- Links a toy car's roof to its gearbox and lets it swing up 88 degrees; the hinge must not show from outside.
- Closed positions in mm: x centre, y from rear axle, z from floor.
- Axis: 2 mm pin at (y -16, z 48.8), turning in gearbox bosses whose ends are at x ±15.4.
- The rear deck covers the axis. Its front edge is at about y -24.0 where x is 13.6 to 20.1, top at about z 55.
- Battery bay below: top at z 22.4.
- Roof: two 2.1 holes, 2.9 deep, at (±9, -31), opening down at z 52. Its inner skin continues forward for the whole cabin.
- A tension spring hooks on at (6.5, -64, 52) and pulls forward and down with up to 5.5 N.
- Roof and head weigh 22 g.
- Yearly need: 200,000.

The axis lies under a fixed deck, so a straight arm would hit the deck's edge. Each arm is a gooseneck: it drops in front of the edge, passes under the axis and comes up to it from below. When the roof rises, the bend wraps around the edge, about 1.7 mm clear of it.

ABS suits the glued joint to the roof, and injection moulding makes both arms, the cross plate and the spring's rib in one piece. The arms open along the mould's draw; slides form only the cross bores.

- The arms are 3.4 mm wide at the top, start 0.2 mm outside the gearbox's bosses, and dip to 1.8 mm above the battery bay.
- One arm grips the pin at 1.98 mm and the other steadies it at 2.06, so the pin turns in the gearbox.
- A 1.6 mm plate with two 2 mm pegs places the roof.
- A 1.8 mm rib runs forward to the spring's 2 mm hole. Its top follows the roof's inside, so glue along it carries the pull.

The model, in CadQuery:

```python
"""Roof hinge."""

import cadquery as cq

DRAFT = 1
FINE = 0.6  # draft on ribs, bosses and seats
PIN = 2  # steel axles and hinge pins
PRESS = 1.98  # moulded bore that grips a knurled pin
SLIP = 2.06  # moulded bore that steadies a pin's far end
PEG = 2
DECK = (-16, 48.8)  # the roof's axis in the gearbox, (y, z)
SPRING_X = 6.5
ROOF_HOOK = (-64, 52)
CABIN = [(-134, 41.6, 32, 37, 34.5, 35.3), (-120, 47.5, 32.6, 42.5, 35, 40.6), (-105, 53, 30.5, 48.3, 35.2, 42), (-85, 58, 27.5, 54.5, 34.6, 43),
         (-65, 59, 26.3, 56, 32.6, 43.6), (-45, 58, 24.5, 55.5, 30.6, 44.5), (-24, 55.9, 22, 54.3, 28, 45.5)]
HINGE_PEG = (9, -31)
HINGE_Z = (50.4, 52)
GOOSE_X = (15.6, 19)
GOOSE_REACH = 24.6


def twin(half):
    """A symmetric outline from its half at +x."""
    return half + [(-x, v) for x, v in reversed(half) if x]


def prism(points, start, end):
    """An outline through (y, z) or (y, z, corner radius), extruded from x = start to x = end."""
    solid = cq.Workplane("YZ", origin=(start, 0, 0)).polyline([p[:2] for p in points]).close().extrude(end - start)
    for v, w, *radius in points:
        if radius:
            corner = cq.selectors.NearestToPointSelector(((start + end) / 2, v, w))
            solid = solid.edges(corner).fillet(radius[0])
    return solid


def cabin(wall=0.0):
    """The cabin's outside; with a wall, the room under it."""
    wires = []
    for y, crown, rail_x, rail_z, sill_x, sill_z in CABIN:
        y += 0.4 * wall
        half = [(rail_x - 0.55 * wall, rail_z - wall), (sill_x - wall, sill_z - 0.5 * wall), (sill_x - wall + 0.15, sill_z - 1.2 - 1.2 * wall)]
        points = [cq.Vector(x, y, z) for x, z in twin(half)]
        roof = cq.Edge.makeThreePointArc(points[-1], cq.Vector(0, y, crown - wall), points[0])
        wires.append(cq.Wire.assembleEdges([roof, *(cq.Edge.makeLine(a, b) for a, b in zip(points, points[1:]))]))
    return cq.Solid.makeLoft(wires)


y, z = DECK
low, near, far = z - GOOSE_REACH, y - 11.8, y - 17
goose = [(y + 2.7, z + 2.7, 2.6), (y + 2.7, z - 2.2, 2), (y + 1.3, z - 5), (y + 0.9, low, 5), (far + 0.5, low, 10.5), (far, HINGE_Z[1]),
         (near, HINGE_Z[1]), (near + 0.4, low + 5, 4.5), (y - 3.4, low + 5, 2.5), (y - 2.9, z + 2.7, 2.6)]
goose_sides = (
    cq.Workplane("XY", origin=(0, 0, z + 3.3))
    .moveTo((GOOSE_X[0] + GOOSE_X[1]) / 2, -22.5)
    .rect(GOOSE_X[1] - GOOSE_X[0], 35)
    .extrude(low - 1 - (z + 3.3), taper=FINE)
)
arm = prism(goose, *GOOSE_X).intersect(goose_sides)

bar = twin([(0, far - 1.5), (12, far - 1.5), (GOOSE_X[1] - 0.2, far + 0.3), (GOOSE_X[1] - 0.2, near - 0.2), (0, near - 0.2)])
hinge = (
    cq.Workplane("XY", origin=(0, 0, HINGE_Z[1]))
    .polyline([p for p in bar if p[0]])
    .close()
    .extrude(HINGE_Z[0] - HINGE_Z[1], taper=DRAFT)
    .union(arm)
    .union(arm.mirror("YZ"))
)
pegs = (
    cq.Workplane("XY", origin=(0, 0, HINGE_Z[1]))
    .pushPoints([HINGE_PEG, (-HINGE_PEG[0], HINGE_PEG[1])])
    .circle(PEG / 2)
    .extrude(2.6)
)
hinge = hinge.union(pegs)

# rib for the tension spring, cemented to the roof along its top
tail = [(far + 4, HINGE_Z[0]), (far - 1, HINGE_Z[0] - 3), (ROOF_HOOK[0] - 2.2, ROOF_HOOK[1] - 2.3, 2), (ROOF_HOOK[0] - 2.1, ROOF_HOOK[1] + 2.3, 2),
        (ROOF_HOOK[0] + 3, ROOF_HOOK[1] + 2.4), (ROOF_HOOK[0] + 4, 60), (far - 4, 60), (far - 1, HINGE_Z[1] - 0.1), (far + 4, HINGE_Z[1] - 0.1)]
rib_sides = cq.Workplane("XY", origin=(0, 0, 47)).moveTo(SPRING_X, -49).rect(1.8, 42).extrude(14, taper=FINE)
hinge = hinge.union(prism(tail, 0, 10).intersect(rib_sides).intersect(cabin(1.52)))

# the pin comes from the left; the near bore has a lead-in
near_bore = cq.Workplane("YZ", origin=(GOOSE_X[1], *DECK)).circle(PRESS / 2).extrude(GOOSE_X[0] - 1 - GOOSE_X[1])
lead_in = cq.Solid.makeCone(PRESS / 2 + 0.3, PRESS / 2 - 0.05, 0.35, cq.Vector(GOOSE_X[1] + 0.05, *DECK), cq.Vector(-1, 0, 0))
far_bore = cq.Workplane("YZ", origin=(1 - GOOSE_X[0], *DECK)).circle(SLIP / 2).extrude(-10)
hook_hole = cq.Workplane("YZ", origin=(SPRING_X - 2, *ROOF_HOOK)).circle(PIN / 2).extrude(4)
hinge = hinge.cut(near_bore).cut(lead_in).cut(far_bore).cut(hook_hole)

result = hinge
```
